Trainees watch a black thread, 0.6 mm thick, run through clear rings on a tabletop course. This part stands upright behind the course, so that the thread shows up to the eye and the camera.

1. It stands on an acrylic base plate, 12 mm thick, whose top is 170 mm wide there.
2. The base has a groove along that width, 5.5 mm wide and 6 mm deep. Its round ends have their centres 140 mm apart, symmetrical about the middle.
3. The tops of the rings reach 47.5 mm above the base, and must be seen against this part.
4. Base and part together go into a case 75 mm high inside.
5. A strong magnet is moved by hand just above it and must not pull it. Water may splash it.
6. It carries no load but its own weight.
7. 20 a year.

Contrast is the whole job, so the panel is plain yellow acrylic behind a black thread. Acrylic isn't magnetic, stands water and cements to the base. A flat outline at 20 a year suits laser cutting, with no tooling.

The panel is 170 mm wide like the base, and 55 mm high. That is 7.5 mm above the highest ring, and with the 12 mm base it makes 67 mm in a 75 mm case.

The sheet is 5 mm thick, and extruded. Extruded sheet can stray by 5%, and at 5.25 mm it still enters the 5.5 mm groove. Cast sheet can stray by 0.9 mm, and at 5.9 mm it wouldn't. A tongue 140 mm long fills the groove's straight part. It is 5.5 mm deep against 6 mm, so the panel's shoulders rest on the base and the tongue doesn't bottom. The two upper corners are rounded to 5 mm.

The model, in build123d:

```python
"""Backdrop, drawn lying flat: Y is the height above the base's top, and Z runs through the sheet."""

from build123d import *

SHEET = 5.0
FLOOR_W = 170.0
CORNER_R = 5.0
WALL_H = 55.0
TONGUE_L = 140.0
TONGUE_H = 5.5

with BuildPart() as wall:
    with BuildSketch() as outline:
        Rectangle(FLOOR_W, WALL_H, align=(Align.CENTER, Align.MIN))
        fillet(outline.vertices().group_by(Axis.Y)[-1], CORNER_R)
        Rectangle(TONGUE_L, TONGUE_H, align=(Align.CENTER, Align.MAX))
    extrude(amount=SHEET)

result = wall.part
```
